Three phase leads leave a motor at the back, and any of them may be tugged with 200 N. This is the outer half of the block that holds them; the inner half fills the space from the carrier out to radius 75 mm and mirrors the cable openings.

Datum: the motor's axis, the middle lead at 0°, and the block's rear face. Leads are 12 mm across, at radius 75 mm and at −17°, 0° and 17°. Each ends in a splice 19 mm across and 20 mm long that starts 3 mm in; four feeders enter its front. A 4 mm signal cable passes at −42°, same radius. Two M4 × 35 screws point inwards at −30° and 30°, 5 mm in, to threads in the carrier from radius 62 mm.

A wiring board lies 25.5 mm ahead, and the drum turns at radius 115 mm. From −26.5° to −93.5°, out to radius 81 mm, a sensor board comes back to 23.9 mm, and its sockets to 15.9 mm. Splices carry up to 400 V. We make 100 a year.

A tug should stop against the splice, not hang on friction. Each splice lies in a pocket 19.2 mm across and 20.2 mm long, closed by a 3 mm rib behind and a 1.8 mm one in front. At 200 N the rear rib sees 200/(π × 19.2 × 3) = 1.1 MPa in shear. Its 11.4 mm hole also squeezes the 12 mm jacket.

The half is an arc from radius 75 to 88 mm, which leaves 3.4 mm over the pockets. It is 25 mm long over the splices. The ears beside them need only hold screws, so they are 10 mm long. One ear runs on to −47° to grip the signal cable in a 3.6 mm hole. Each screw head has a flat at radius 87.5 mm, which gives an M4 × 35 screw 9.5 mm of thread in the carrier.

Glass-epoxy laminate (EP GC 308, class H) insulates a damaged splice. At 100 a year it is milled and drilled from plate, and the pockets open straight inwards for the cutter.

The part in build123d (millimetres):

```python
"""Lead clamp, outer half. Two screws draw it down on the inner half, and both on to the carrier."""

import math
from build123d import *

CLEAR = {3: 3.4, 4: 4.5, 6: 6.6, 8: 9}
LOBES = 6
STAR_D = 124
PLENUM_D = 93
SMALL_SCREW = 4
LEAD_ANGLE = -90
LEAD_R = 75
LEAD_PITCH = 17
LEAD_OFFSETS = (LEAD_PITCH, 0, -LEAD_PITCH)
SPLICE_D, SPLICE_BARREL_L, SPLICE_SOCKET, SPLICE_PLAY = 19, 18, 2, 0.2  # DIN 46341 A 70 in its heat-shrink tube
CLAMP_T = 25
CLAMP_OUTER = 88
CLAMP_FLAT = 87.5
CLAMP_HALF = 26
EAR_T, EAR_ANGLES = 10, (-47, 35)
LEAD_GRIP_D = 11.4
LEAD_GRIP_L = 3
SENSOR_GRIP_D = 3.6
SPLICE_L = SPLICE_SOCKET + SPLICE_BARREL_L
POCKET_D, POCKET_L = SPLICE_D + SPLICE_PLAY, SPLICE_L + SPLICE_PLAY
CLAMP_SCREW_ANGLES = (-180 / LOBES, 180 / LOBES)
BOARD_ANGLE = -150
OUTPUT_SOCKET = 18
SENSOR_GRIP_ANGLE = BOARD_ANGLE + OUTPUT_SOCKET - LEAD_ANGLE
FROM_AXIS = (Align.MIN, Align.CENTER)


def polar(radius, angle):
    return radius * math.cos(math.radians(angle)), radius * math.sin(math.radians(angle))


def radial(angle, radius, z):
    """A plane that looks outward, with its y along the motor's axis."""
    return Plane((*polar(radius, angle), z), x_dir=(*polar(1, angle + 90), 0), z_dir=(*polar(1, angle), 0))


def arc_band(inner, outer, start, end):
    """A part of a ring, between two radii and two angles."""
    with BuildSketch(mode=Mode.PRIVATE) as band:
        Polygon((0, 0), polar(2 * outer, start), polar(2 * outer, end), align=None)
        Circle(outer, mode=Mode.INTERSECT)
        Circle(inner, mode=Mode.SUBTRACT)
    return band.sketch


def clamp_outline(outer, angles):
    """The inner half, or the outer one with a flat under each screw head; +x points outward through the middle lead."""
    with BuildSketch(mode=Mode.PRIVATE) as outline:
        add(arc_band(*((LEAD_R, CLAMP_OUTER) if outer else (STAR_D / 2, LEAD_R)), *angles))
        with Locations(*[Rot(0, 0, angle) * Pos(CLAMP_FLAT, 0) for angle in CLAMP_SCREW_ANGLES]):
            Rectangle(EAR_T, STAR_D, align=FROM_AXIS, mode=Mode.SUBTRACT)
    return outline.sketch


outer = True

with BuildPart() as half:
    extrude(clamp_outline(outer, EAR_ANGLES), EAR_T)
    extrude(clamp_outline(outer, (-CLAMP_HALF, CLAMP_HALF)), CLAMP_T)
    with BuildSketch(Plane.XY.offset(LEAD_GRIP_L)):
        with Locations(*[Pos(*polar(LEAD_R, offset)) * Rot(0, 0, 180 * outer) for offset in LEAD_OFFSETS]):
            Circle(POCKET_D / 2)
            Rectangle(POCKET_D, POCKET_D, align=FROM_AXIS)
    extrude(amount=POCKET_L, mode=Mode.SUBTRACT)
    with Locations(*[polar(LEAD_R, offset) for offset in LEAD_OFFSETS]):
        Hole(LEAD_GRIP_D / 2)
    with Locations(polar(LEAD_R, SENSOR_GRIP_ANGLE)):
        Hole(SENSOR_GRIP_D / 2)
    with Locations(*[radial(angle, CLAMP_FLAT, EAR_T / 2) for angle in CLAMP_SCREW_ANGLES]):
        Hole(CLEAR[SMALL_SCREW] / 2, CLAMP_OUTER - PLENUM_D / 2)

result = half.part
```
